- Two needed per machine, 1,200 a year.
- Purpose: braces a track beam against the upright side plate of a remote-controlled mower, midway along the beam.
- Datum: the corner where the beam's flat top meets the plate's outer face, at 90°. A fillet weld along this corner joins the two.
- Outward along the beam, a wheel slot begins at 68 mm.
- Up the plate, a window begins at 175 mm. Behind the plate, a frame rail is welded from 125 to 175 mm up.
- The track's upper run passes about 200 mm above the beam.
- Load: the machine's 1,470 N can stand on one track, 88 mm out from the plate. Of the two other braces, the rear one shares it; the front one is only 8 mm wide at its foot and is not counted. Doubled for shocks, this one takes 1,470 N, or 129 N m.
- Mud and wet grass collect here.

The brace has to carry 129 N m round a square corner, and the frame rail is the stiff place to take it to. The part is therefore a tall, narrow triangle of 6 mm S235, laser cut and welded along its foot and back.

It is 150 mm high, which ends it level with the middle of the rail and 25 mm below the window. Over that height the moment becomes a couple of 129 / 0.15 = 860 N.

The foot ends 46 mm out from the plate. That leaves 22 mm to the wheel slot for the weld and for sound metal in the beam. The cut inner corner takes 6 mm of it, so 40 mm stand on the beam. There the section gives 6 × 40² / 6 = 1,600 mm³, so bending is about 81 MPa, against a yield of 235 MPa.

The tips are blunt, 10 mm high at the foot and 8 mm wide at the top, so the welds do not burn away a feather edge.

The inner corner is cut off at 45°, 6 mm along each edge. A square one would sit on the 3 to 4 mm bead between beam and plate and hold the brace off both. The brace's own welds close the small gap against mud.

The model, in OpenSCAD:

```openscad
// Middle gusset.

$fn = 96;

PLATE_T = 6;
CLIP = 6;  // cut off the inner corner along each edge, to clear the bead between beam and plate

foot = 46;
top = 8;
height = 150;
toe = 10;  // upright edge at the end of the foot
corner_r = 3;

module outline() {
    lean = atan2(foot - top, height - toe);  // slanted edge from the vertical
    half = (90 + lean) / 2;
    centre = [top - corner_r / tan(half), height - corner_r];
    steps = 24;

    polygon(concat(
        [[CLIP, 0], [foot, 0], [foot, toe]],
        [for (i = [0:steps])
            let (a = lean + (90 - lean) * i / steps)
            centre + corner_r * [cos(a), sin(a)]],
        [[0, height], [0, CLIP]]
    ));
}

linear_extrude(height = PLATE_T, center = true)
    outline();
```
